- Holds a video camera in a robot's drum-shaped head and draws out backwards with it. Datum: the head's vertical turning axis and the top of a fixed saddle; sizes in mm.
- The saddle is 64 wide and runs from 62 ahead of the axis to 93.5 behind it. Its rear face has M4 threads at ±14 across, 6 below its top.
- The head's rear cover closes 1.5 behind that face, and its M4 screws go into the same threads.
- The camera weighs 0.86 kg and is 64 × 64 × 140, centred on the axis. Its lens must sit 42 above the saddle; the lens's tip reaches 6.5 into a ring in the head's face, with 1 of play below and 1.5 elsewhere. A 1/4-20 thread is in its base, 28 ahead of the axis.
- Cables rise through a 25 bore on the axis into the camera's base. The leads of the stop button and the lamps leave the bore sideways, up to 8.3 above the saddle.
- Two M5 screw heads, 8.5 across and 5 high, stand on the saddle, 45 ahead of the axis and 45 behind it.
- 12 a year.

The lens sits 32 mm above the camera's base, so the camera has to stand 10 mm above the saddle. That gap also gives room for the tripod screw's head. One folded strip does it: a 155 mm top, a 10 mm foot that rests on the saddle in front, and a 22 mm leg behind.

The rear leg lies between saddle and cover, so the cover's two screws clamp the sled as well, and taking them out frees both. The sled does not come straight out: it is drawn back 7 mm, until the lens is out of its ring, and lifted 9 mm, so that its foot passes over the screw heads and the leads on the saddle. The space between saddle and cover calls for 1.52 mm sheet. At 50 mm wide, the weakest place is beside the 25 mm cable hole: 165 N mm / 9.6 mm³ = 17 MPa. Aluminium is enough, laser-cut and folded. The 6.6 mm hole for the tripod screw is 28 mm ahead of the axis.

The part in CadQuery (millimetres):

```python
"""Camera sled, drawn in its place in the robot: the head's axis is x = y = 0, the front is -y, and z is the height above the floor, with the saddle's top at 1092."""

import cadquery as cq

THIN = 1.52
NECK_BORE = 25
DRUM_REAR = 98
LENS_Z = 1134
CLEAR = {3: 3.4, 4: 4.5, 5: 5.5, 6: 6.6, 8: 9}  # clearance holes
SADDLE_W, SADDLE_FRONT, SADDLE_TOP, SADDLE_SCREWS = 64, -62, 1092, (14, 1086)
BACK_PLATE_T, CAMERA, CAMERA_SCREW_Y = 6, (64, 140, 64), -28
SLED_TOP, SLED_REAR = LENS_Z - CAMERA[2] / 2, DRUM_REAR - BACK_PLATE_T / 2
SLED_FRONT = SADDLE_FRONT + 2
SIDES = (-1, 1)  # right, left

sled = (
    cq.Workplane("YZ")
    .polyline([
        (SLED_REAR, SADDLE_SCREWS[1] - 6),
        (SLED_REAR, SLED_TOP),
        (SLED_FRONT, SLED_TOP),
        (SLED_FRONT, SADDLE_TOP),
        (SLED_FRONT + THIN, SADDLE_TOP),
        (SLED_FRONT + THIN, SLED_TOP - THIN),
        (SLED_REAR - THIN, SLED_TOP - THIN),
        (SLED_REAR - THIN, SADDLE_SCREWS[1] - 6),
    ])
    .close()
    .extrude(SADDLE_W / 2 - 7, both=True)
    .edges("|X and >>Z[-2]").fillet(THIN)  # inside of the bends
    .edges("|X and >Z").fillet(2 * THIN)  # outside of the bends
)

sled = (
    sled.faces(">Z").workplane(origin=(0, 0, SLED_TOP))
    .hole(NECK_BORE, 4)
    .pushPoints([(0, CAMERA_SCREW_Y)]).hole(CLEAR[6], 4)  # 1/4-20 tripod screw
    .faces(">Y").workplane(origin=(0, SLED_REAR, SADDLE_SCREWS[1]))
    .pushPoints([(s * SADDLE_SCREWS[0], 0) for s in SIDES]).hole(CLEAR[4], 4)
)

result = sled
```
